A tiny motor in a solar toy needs a pinion on its shaft.

- The shaft is plain round steel, 0.8 mm in diameter, and stands 4 mm out of the motor's front face, which is the datum. A nose 2.2 mm across stands 0.5 mm proud round it.
- The pinion drives a 32-tooth nylon wheel at 4:1 on 8 mm centres, with module 0.4 and a 20 degree pressure angle. The wheel's tips are at 6.62 mm radius, and its teeth are 0.33 mm thick on the pitch circle.
- The wheel's teeth lie 1.0 to 2.5 mm from the datum, and can float 0.15 mm either way.
- Stall torque is 0.06 N mm; speed is up to 7,700 rpm, dry.
- It is pushed on once, without glue, and must neither slip nor split later.
- 100,000 a year.

Splitting is the danger: a round press bore would keep the thin hub stretched for good. I make the bore a hexagon, 0.76 across flats. On the 0.8 shaft only the six flats are crushed, and the plastic moves into the corners. At least 0.8 mm of hub remains between a corner and the tooth roots.

The torque is tiny, 0.06/1.6 = 0.04 N at the teeth, so this light grip is enough. The material is acetal, injection moulded, which runs dry against nylon.

The 4:1 ratio gives 8 teeth. They are 0.82 mm thick on the pitch circle, since the wheel's are slim, and that leaves 0.11 mm of backlash. The tips reach 2.19 mm radius, to keep the teeth in contact if the centres spread a little.

It is 2.4 mm long. Set 0.6 mm off the motor's face it clears the nose and spans the wheel's teeth with their float. Both ends of the bore are coned, so it starts on the shaft either way round.

CAD program (OpenSCAD, mm):

```openscad
// Pinion. z = 0 is one of its ends, not the motor's front face; either end may face the motor, 0.6 mm off it.

$fn = 96;
eps = 0.01;

LEAD_IN = 0.3;
MODULE = 0.4;
PINION_TEETH = 8;
PRESSURE_ANGLE = 20;
// thickness on the pitch circle, and radii; the root's round starts at the foot
PINION_TOOTH = 0.82;
PINION_TIP_R = 2.19;
PINION_FOOT_R = 1.38;
PINION_ROOT_R = 1.25;
MOTOR_SHAFT = 0.8;
PINION_L = 2.4;
PINION_BORE_AF = 0.76;  // a hexagon on the round shaft: its flats are crushed into its corners, which spares the hub
FLANK_STEPS = 20;
ROOT_STEPS = 24;

function polar(radius, angle) = radius * [cos(angle), sin(angle)];

// Involute teeth, one of them on +x. Below the base circle the flanks are radial.
module gear_outline() {
    pitch_r = MODULE * PINION_TEETH / 2;
    base_r = pitch_r * cos(PRESSURE_ANGLE);
    reach = sqrt(pow(PINION_TIP_R, 2) - pow(base_r, 2));
    radii = [for (i = [0:FLANK_STEPS]) norm([base_r, reach * i / FLANK_STEPS])];

    // half of a tooth's angle at radius r
    function half_tooth(r) =
        let (roll = acos(min(base_r / r, 1)))
        (PINION_TOOTH / (2 * pitch_r) + tan(PRESSURE_ANGLE) - tan(roll)) * 180 / PI - PRESSURE_ANGLE + roll;

    // the root's round, through both feet and the root circle
    half_gap = 180 / PINION_TEETH - half_tooth(PINION_FOOT_R);
    depth = PINION_FOOT_R * cos(half_gap) - PINION_ROOT_R;
    half_width = PINION_FOOT_R * sin(half_gap);
    round_r = (pow(depth, 2) + pow(half_width, 2)) / (2 * depth);
    half_arc = 2 * atan(depth / half_width);

    polygon([
        for (k = [0:PINION_TEETH - 1])
            let (tooth = 360 * k / PINION_TEETH, gap = 360 * (k + 0.5) / PINION_TEETH)
            each concat(
                [for (i = [0:FLANK_STEPS]) polar(radii[i], tooth - half_tooth(radii[i]))],
                [for (i = [FLANK_STEPS:-1:0]) polar(radii[i], tooth + half_tooth(radii[i]))],
                [for (i = [0:ROOT_STEPS])
                    polar(PINION_ROOT_R + round_r, gap)
                    + polar(round_r, gap + 180 + half_arc * (1 - 2 * i / ROOT_STEPS))]
            )
    ]);
}

module lead_in() {
    translate([0, 0, -eps])
        cylinder(
            h = LEAD_IN + eps,
            r1 = (MOTOR_SHAFT + LEAD_IN) / 2 + eps,
            r2 = (MOTOR_SHAFT - LEAD_IN) / 2
        );
}

module pinion() {
    difference() {
        linear_extrude(PINION_L) gear_outline();
        translate([0, 0, -eps])
            cylinder(h = PINION_L + 2 * eps, r = PINION_BORE_AF / 2 / cos(30), $fn = 6);
        lead_in();
        translate([0, 0, PINION_L]) rotate([180, 0, 0]) lead_in();
    }
}

pinion();
```
